Two of these go on each exercise bench, 40,000 a year, one over each end of the front hinge, where feet and shins pass close by.

- Datum: the outer face of a flat steel cheek, and the axis of the M8 screw through it. The cheek offers a flat land of 25 mm radius about that axis.
- A steel ring, 12.5 mm in diameter and 2.6 mm long, stands on the cheek round the screw and carries its clamping force.
- On the ring lies a washer, 16 mm in diameter and 1.6 mm thick, then a button head, 14 mm in diameter and 4.4 mm high.
- The part must hide the cheek's end, leave no edge to catch skin, keep the head from standing proud, and be held by the same screw.
- It carries no load beyond knocks. Dry rooms.

With the clamping force taken by the steel ring, this is only a skin, and a polypropylene moulding is cheap and shrugs off knocks.

It is a low dome, 49.8 mm across, so it stays inside the cheek's land. The stack of ring, washer and head is 2.6 + 1.6 + 4.4 = 8.6 mm high; the dome is 9 mm, so the head sits 0.4 mm below its top. The head lies in a well 18 mm wide at the floor, which lets the 16 mm washer in. The well's mouth lies on the top of the dome, where a passing shin would scrape on a square corner and the cover would miss the call for no edge to catch skin, so it is rounded to a radius of 1 mm. That leaves a flat 1.3 mm wide round the well, at the dome's full height.

The floor is 2.6 mm thick, the same as the ring, with a 12.8 mm hole round it. The washer overlaps the floor by 1.6 mm all round and keeps the cover on without squeezing it.

Behind the dome the material is cored out to walls of about 2 to 3 mm, so that it does not sink. All faces open from the rim, so a plain two-part mould makes it.

CAD program (CadQuery, mm):

```python
"""Hinge cover."""

import cadquery as cq

INCH = 25.4
CROSS_D = 2 * INCH
COVER_H = 9
COVER_FLOOR = 2.6
COVER_SPACER = (12.5, 8.4, COVER_FLOOR)

r, hole = CROSS_D / 2 - 0.5, COVER_SPACER[0] / 2 + 0.15

profile = (
    cq.Sketch()
    .polygon(
        [
            (hole, 0),
            (11, 0),
            (11.5, COVER_H - 3.2),
            (r - 2.8, 1.6),
            (r - 2.7, 0),
            (r, 0),
            (r - 0.1, 3),
            (13, COVER_H),
            (9.3, COVER_H),
            (9, COVER_FLOOR),
            (hole, COVER_FLOOR),
            (hole, 0),
        ]
    )
    .vertices(cq.selectors.NearestToPointSelector((r - 0.1, 3, 0)))
    .fillet(2)
    .reset()
    .vertices(cq.selectors.NearestToPointSelector((13, COVER_H, 0)))
    .fillet(6)
    .reset()
    .vertices(cq.selectors.NearestToPointSelector((9.3, COVER_H, 0)))
    .fillet(1)  # the well's mouth, where shins pass
    .reset()
)

# A body of revolution about z, from (radius, z) corners.
result = cq.Workplane("XZ").placeSketch(profile).revolve(360, (0, 0, 0), (0, 1, 0))
```
